In the wrist of an 8 mm surgical instrument, two tiny sheaves guide the jaws' cables, one at each end of a boss. One axle carries both.

- The boss is 4.06 mm long, with a 2.02 mm bore across the instrument's centreline.
- Each sheave is 0.9 mm wide with a 2.05 mm bore and a groove root of 2.9 mm. Its middle lies 2.5 mm from the centreline.
- Both sheaves must stay on and turn freely.
- Nothing may stand outside the instrument's 8 mm circle.
- The cable pulls up to 220 N and loads its sheave with 1.03 times that.
- The axle is fitted after the sheaves are in place, and never removed.
- It meets body fluids, washing and steam at 134 °C.
- 80 a year.

There is no room for a screw or clip, so the axle is a rivet: a 2 mm pin turned with one head, whose other end is spun over once the sheaves are on.

The heads are 2.8 mm across and 0.45 mm thick, smaller than the groove's root, so they stay away from the cable. They stand 5.94 mm apart. The sheaves' outer faces are at 5.90 mm, which leaves 0.02 mm at each head; the tail is spun against a feeler. The heads' corners lie 3.7 mm from the centreline, inside the 4 mm radius.

The load is 1.03 × 220 = 227 N, 0.47 mm out from the boss: 136 MPa. If the loose bore lets the pin bend from 0.9 mm further in, it is about 400 MPa. Annealed 304 would yield at that, so the bar is bought cold drawn, with 500 MPa. It heads less readily, and the first heads need a look for cracks.

CAD program (build123d, mm):

```python
"""Yoke pin. Its heads keep the yoke's two sheaves on; its tail is spun over against a feeler, so they stay free."""

from build123d import *

JAW_PIN = 2
YOKE_PIN_HEAD = (2.8, 0.45)
SHEAVE_W = 0.9
SHEAVE_Y = (1.58, 2.5)
ADD = Mode.ADD


def turned(*corners, x=0, mode=ADD):
    """Revolves corners (diameter, z[, chamfer]) about an upright axis at x."""
    plain, points = [Vector(x + c[0] / 2, c[1]) for c in corners], []
    for k, (corner, p) in enumerate(zip(corners, plain)):
        ends = (plain[k - 1], plain[(k + 1) % len(plain)])
        points += [p + (q - p).normalized() * corner[2] for q in ends] if len(corner) > 2 else [p]
    with BuildSketch(Plane.XZ) as section:
        Polygon(*points, align=None)
    revolve(section.sketch, Axis((x, 0, 0), (0, 0, 1)), mode=mode)


(head, height), grip = YOKE_PIN_HEAD, SHEAVE_Y[1] + SHEAVE_W / 2 + 0.02
with BuildPart() as pin:
    turned((0, -grip - height), (head, -grip - height), (head, -grip), (JAW_PIN, -grip), (JAW_PIN, grip), (head, grip), (head, grip + height), (0, grip + height))

result = pin.part
```
